The side panes of a glazed clock case need a rail along their top and bottom edges. Each rail lies between two posts whose facing sides are 88 mm apart, and against the floor or ceiling plate, which is the datum for height. The pane's edge stands 4.3 mm from that plate, with 1 mm of rubber beneath it. The glass is bevelled, and its edge sits in a rubber channel 3 mm across. The middle of the channel lies 3.1 mm behind the posts' outer face, and nothing may stand out beyond that face. The pane slides down from above between the posts; it weighs 130 g and rests on the lower rail. Both sides of the rail are seen and must match polished brass posts. Dry living room. We need 1,200 a year.

The load is only 1.3 N, so looks and a straight groove decide. I use free-cutting brass drawn to one section, sawn to length and polished; the groove then needs no milling.

The section is 5.5 mm square. Centred on the pane, it stays 0.35 mm behind the posts' outer face. The groove is 3 mm wide for the rubber channel, which leaves a wall of 1.25 mm on either side. Its floor lies 3.3 mm from the plate, just under the 1 mm of rubber. At 2.2 mm deep, it covers the glass edge by 1.2 mm.

The two edges next to the plate are rounded to 0.9 mm. The length is 87.5 mm, so the rail drops between the posts with 0.25 mm to spare at each end.

The model, in CadQuery:

```python
"""Side rail."""

import cadquery as cq

POST_BACK = 44
RAIL_W = 5.5
RAIL_T = 5.5
RAIL_R = 0.9
GROOVE_W = 3
GROOVE_D = 2.2
SIDE_RAIL_L = 2 * POST_BACK - 0.5

# Outer edge on x = 0, face on y = 0, and the groove for the pane.
rail = (
    cq.Workplane("XY")
    .rect(RAIL_W, RAIL_T)
    .extrude(SIDE_RAIL_L / 2, both=True)
    .translate((RAIL_W / 2, RAIL_T / 2, 0))
    .edges("|Z and <X")
    .fillet(RAIL_R)
)
groove = (
    cq.Workplane("XY")
    .center(RAIL_W, RAIL_T / 2)
    .rect(2 * GROOVE_D, GROOVE_W)
    .extrude(SIDE_RAIL_L / 2, both=True)
)

result = rail.cut(groove)
```
